The cable chamber in a welding robot's elbow is open at the back and needs a lid that also carries the wire feeder. Datum: forearm axis and the chamber's flat rim; y left, z up.
- Rim outline: a band round circles (y, z, radius) (82, 44, 58), (0, −295, 400), (−62, 42.5, 60), (−52, −16.5, 70), (0, 311.5, 400), (82, −28, 58).
- Tapped M5 holes: (−60, 95), (75, 95), (132.5, −25), (75, −79), (−40, −79.5), (−114.5, 42).
- A 60 mm square motor at (76, 25) reaches 97 mm behind the rim.
- A 54 mm tube turns on the axis and passes out at the back; its rubber lip needs a flat face 64 mm across.
- A 45 mm cable sleeve enters half behind the rim plane at (−141, −70), rising inward at 62°. A clamp 56 mm across and 20 mm long holds it there.
- Feeder bracket: M6 at (±49, −42), (±22, −52); 5 kg with feeder and cables, 100 mm behind, doubled in emergency stops.
- Spatter. 4,000 a year.

The motor sets the depth. It reaches 97 mm behind the rim, so the hood is 112 mm deep where its back is milled, with a 5 mm wall there, which leaves 10 mm behind the motor. The shape is a drafted shell with a bulge, and it carries a load, so it is gravity die-cast in A356.

A 6 mm flange follows the chamber's rim. The shell stands 14.5 mm inside it, so the M5 heads sit on the flange outside the walls and a straight key reaches them.

The feeder's moment is 2 × 5 × 9.81 × 0.1 = 10 N m. The back is thickened to 11 mm at each M6 hole for thread, and milled flat where the bracket sits. The tube passes through a 58 mm hole, and a 70 mm spot face round it gives the lip its running surface. The casting has 1 mm to mill off at the rim and over the whole back: a skin that ended on the finished plane would leave both of these cuts nothing to remove, and bracket and lip would bear on the raw casting. Outside the cuts the back keeps that millimetre and is 6 mm thick. The bracket is 120 mm wide and its flat is milled 132 mm wide, so it clears the step.

Half of a drop-shaped cowl grows from the flank at the sleeve's angle; the housing has the other half, so the harness is laid in before the hood closes over it.

CAD program (CadQuery, mm):

```python
"""Elbow hood. x runs forward along the forearm axis, which lies at z = 200; the rim is at x = 45. FEEDER_HOLES counts height downward from the axis."""

import math
import cadquery as cq

R_RISE = 200


def cross_section(x, y0, y1, z0, z1, n, mid, slope):
    """The outline across X at x: y0 to y1 wide at height mid, z0 to z1 high. n, (above, below): 2 an ellipse, 3 full, 6 nearly square. Both halves lean in from mid by slope, the draft."""
    y, half, edges = (y0 + y1) / 2, (y1 - y0) / 2, []
    for high, power in zip((z1 - mid, z0 - mid), n):
        lean = min(slope * abs(high), 0.6 * half)
        turns = [k * math.pi / 400 for k in range(401)]
        rise = [abs(math.sin(t)) ** (2 / power) if 0 < k < 400 else 0 for k, t in enumerate(turns)]
        fine = [cq.Vector(x, y + (half - lean * r) * math.copysign(abs(math.cos(t)) ** (2 / power), math.cos(t)), mid + high * r) for t, r in zip(turns, rise)]
        run = [0]
        for a, b in zip(fine, fine[1:]):
            run.append(run[-1] + (b - a).Length)
        points = [fine[0]]
        for k in range(1, 12):
            s = run[-1] * k / 12
            i = sum(length <= s for length in run) - 1
            points.append(fine[i] + (fine[i + 1] - fine[i]) * ((s - run[i]) / (run[i + 1] - run[i])))
        points.append(fine[-1])
        ways = [cq.Vector(0, -lean, way * high).normalized() * (run[-1] / 12) for way in (1, -1)]
        edges.append(cq.Edge.makeSpline(points, tangents=ways, parameters=list(range(13)), scale=False))
    return cq.Wire.assembleEdges(edges)


def even(rows):
    """Rows at even steps, on curves that pass through the given ones and never overshoot them: a loft through uneven sections bulges."""
    flat = [(*r[:5], *r[5], r[6]) for r in rows]
    steps = [math.hypot(b[0] - a[0], max(abs(v - u) for u, v in zip(a[1:5], b[1:5]))) for a, b in zip(flat, flat[1:])]
    rates = [[(v - u) / h for u, v in zip(a, b)] for a, b, h in zip(flat, flat[1:], steps)]
    slopes = [rates[0], *([2 * p * q / (p + q) if p * q > 0 else 0 for p, q in zip(a, b)] for a, b in zip(rates, rates[1:])), rates[-1]]
    out, count = [], min(max(round(sum(steps) / 15), 20), 40)
    for i in range(count):
        s, k = i * sum(steps) / (count - 1), 0
        while k < len(steps) - 1 and s > steps[k]:
            s, k = s - steps[k], k + 1
        t, h = s / steps[k], steps[k]
        r = [(1 + 2 * t) * (1 - t) ** 2 * a + t * (1 - t) ** 2 * h * p + t * t * (3 - 2 * t) * b + t * t * (t - 1) * h * q for a, b, p, q in zip(flat[k], flat[k + 1], slopes[k], slopes[k + 1])]
        out.append((*r[:5], (r[5], r[6]), r[7]))
    return out


def laid(rows, wall, past):
    if wall:
        slope = lambda k, i: (rows[min(k + 1, len(rows) - 1)][i] - rows[max(k - 1, 0)][i]) / (rows[min(k + 1, len(rows) - 1)][0] - rows[max(k - 1, 0)][0])
        inner = [(r[0], *(r[i] + wall * math.hypot(1, slope(k, i)) * (1 if i % 2 else -1) for i in range(1, 5)), *r[5:]) for k, r in enumerate(rows)]
        first, last = inner[0], inner[-1]
        rows = [(first[0] - past, *first[1:]), *inner[1:-1], (last[0] + past, *last[1:])]
    return even(rows)


def body(rows, wall=0.0, past=1.0, draft=2.5):
    """A smooth solid along X through rows (x, y0, y1, z0, z1, n, mid); with wall, the room inside it."""
    rows = laid(rows, wall, past)
    near = [(rows[max(k - 1, 0)], rows[min(k + 1, len(rows) - 1)]) for k in range(len(rows))]
    steep = [min(math.hypot(1, max(abs(b[1] - a[1]), abs(b[2] - a[2])) / (b[0] - a[0])), 4) for a, b in near]
    return cq.Solid.makeLoft([cross_section(*r, math.tan(math.radians(draft)) * s) for r, s in zip(rows, steep)])


def front(x, y=0, z=0):
    return cq.Plane((x, y, z), (0, 1, 0), (1, 0, 0))


def rear(x, y=0, z=0):
    return cq.Plane((x, y, z), (0, 1, 0), (-1, 0, 0))


def polar(r, angle):
    return r * math.cos(math.radians(angle)), r * math.sin(math.radians(angle))


def mirrored(circles):
    """The same contour, seen from behind."""
    return [(u, -v, r) for u, v, r in circles[::-1]]


def contour(circles, inset=0, height=0):
    """A band laid anticlockwise round circles (x, y, r), at a height."""
    circles = [(x, y, r - inset) for x, y, r in circles]
    normals = [math.atan2(yb - ya, xb - xa) - math.acos((ra - rb) / math.hypot(xb - xa, yb - ya)) for (xa, ya, ra), (xb, yb, rb) in zip(circles, circles[1:] + circles[:1])]

    def on(k, angle):
        x, y, r = circles[k]
        return cq.Vector(x + r * math.cos(angle), y + r * math.sin(angle), height)

    edges = []
    for k in range(len(circles)):
        a, b = normals[k - 1], normals[k]
        turn = (b - a) % math.tau
        edges.append(cq.Edge.makeThreePointArc(on(k, a), on(k, a + turn / 2), on(k, b)))
        edges.append(cq.Edge.makeLine(on(k, b), on((k + 1) % len(circles), b)))
    return cq.Wire.assembleEdges(edges)


def pad(circles, plane, height, taper=2, edge=0, inset=0):
    """A contour raised from a plane with draft, its far edge rounded."""
    far = inset + height * math.tan(math.radians(taper))
    raised = cq.Workplane(obj=cq.Solid.makeLoft([contour(circles, inset), contour(circles, far, height)], True))
    if edge:
        raised = raised.faces(">Z").edges().fillet(edge)
    return cq.Workplane(obj=raised.val().moved(cq.Location(plane)))


def boss(plane, d, height, taper, edge=0):
    """A round boss on a plane, with draft, its far edge rounded."""
    tip = d / 2 - height * math.tan(math.radians(taper))
    solid = cq.Workplane(obj=cq.Solid.makeCone(d / 2, tip, height))
    if edge:
        solid = solid.faces(">Z").edges().fillet(edge)
    return cq.Workplane(obj=solid.val().moved(cq.Location(plane)))


def beyond(plane):
    """All the space on the side of a plane that its normal points to."""
    return cq.Workplane(plane).box(600, 600, 600, centered=(True, True, False))


GUIDE_D = 54
ELBOW_BACK = 45
CHAMBER = [(82, 44, 58), (0, -295, 400), (-62, 42.5, 60), (-52, -16.5, 70), (0, 311.5, 400), (82, -28, 58)]  # y and z about the forearm axis
COWL_AT, COWL_WAY, COWL_MOUTH = (-141, 130), (0, *polar(1, 62)), -23  # the harness enters through a drop-shaped cowl, half on the housing and half on the hood
COWL_ROWS = [(along, -inboard, outboard, -back, ahead, (2.3, 2.1), 0) for along, inboard, outboard, back, ahead in (
    (-34, 33, 31, 33, 38), (-18, 38, 37, 37, 45), (0, 39, 39, 38, 48), (34, 37, 36, 35, 37), (70, 28, 30, 28, 23), (98, 18, 22, 19, 15), (116, 10, 15, 12, 9))]
HOOD_LENGTH, HOOD_FLANGE, HOOD_INSET, HOOD_WALL = 112, 6, 14.5, 5
HOOD_HOLES = [(-60, 95), (75, 95), (132.5, -25), (75, -79), (-40, -79.5), (-114.5, 42)]
CHAMBER_FACE = rear(ELBOW_BACK, 0, R_RISE)
CHAMBER_STOCK = rear(ELBOW_BACK + 1, 0, R_RISE)  # 1 mm to mill off at the rim
HOOD_FACE, HOOD_BACK = front(ELBOW_BACK, 0, R_RISE), rear(ELBOW_BACK - HOOD_LENGTH, 0, R_RISE)
FEEDER_HOLES = [(-49, 42), (49, 42), (-22, 52), (22, 52)]


def cowl(wall=0):
    """The whole cowl, from which the hood's half is cut. Its middle lies 2.5 past the joint, on the housing's side, so that the half draws."""
    at = cq.Plane((ELBOW_BACK + 2.5, *COWL_AT), COWL_WAY, (1, 0, 0))
    solid = body(COWL_ROWS[:-1] if wall else COWL_ROWS, wall, draft=3)
    return cq.Workplane(obj=solid.moved(cq.Location(at)))


def cowl_skin(slant):
    mouth = cq.Vector(ELBOW_BACK, *COWL_AT) + cq.Vector(*COWL_WAY) * COWL_MOUTH
    way = cq.Vector(*COWL_WAY) + cq.Vector(slant, 0, 0)
    return cowl().intersect(beyond(cq.Plane(mouth, None, way))).intersect(beyond(CHAMBER_STOCK))


def hood_skin():
    return (
        pad(mirrored(CHAMBER), CHAMBER_STOCK, HOOD_FLANGE + 1, 3, 2)
        .union(pad(mirrored(CHAMBER), CHAMBER_FACE, HOOD_LENGTH + 1, edge=14, inset=HOOD_INSET))  # 1 mm to mill off at the back, as at the rim
        .union(cowl_skin(0.3))
    )


def hood_rooms():
    room = pad(mirrored(CHAMBER), CHAMBER_STOCK, HOOD_LENGTH + 1 - HOOD_WALL, edge=9, inset=HOOD_INSET + HOOD_WALL)
    room = room.union(cowl(HOOD_WALL).intersect(beyond(CHAMBER_STOCK)))
    for u, v in FEEDER_HOLES:
        room = room.cut(boss(front(ELBOW_BACK - HOOD_LENGTH, u, R_RISE - v), 16, 11, 5, 2))
    return room.union(boss(rear(ELBOW_BACK - HOOD_LENGTH + 10, 0, R_RISE), GUIDE_D + 5, 11, 3))  # through the 1 mm too


hood = hood_skin().cut(hood_rooms())

# the milled rim and its M5 clearance holes
hood = hood.cut(cq.Workplane(front(ELBOW_BACK, -23, R_RISE)).box(340, 222, 3, centered=(True, True, False)))
hood = hood.cut(cq.Workplane(HOOD_FACE).pushPoints(HOOD_HOLES).circle(5.5 / 2).extrude(-(HOOD_FLANGE + 1)))

# the feeder's milled face and M6 threads, and the guide's seat
hood = hood.cut(
    cq.Workplane(rear(ELBOW_BACK - HOOD_LENGTH, 0, R_RISE - 52))
    .box(132, 44, 3, centered=(True, True, False))
    .edges("|X")
    .fillet(10)
)
hood = hood.cut(cq.Workplane(HOOD_BACK).pushPoints(FEEDER_HOLES).circle(6 / 2).extrude(-13))
hood = hood.cut(cq.Workplane(HOOD_BACK).circle((GUIDE_D + 16) / 2).extrude(3))

result = hood
```
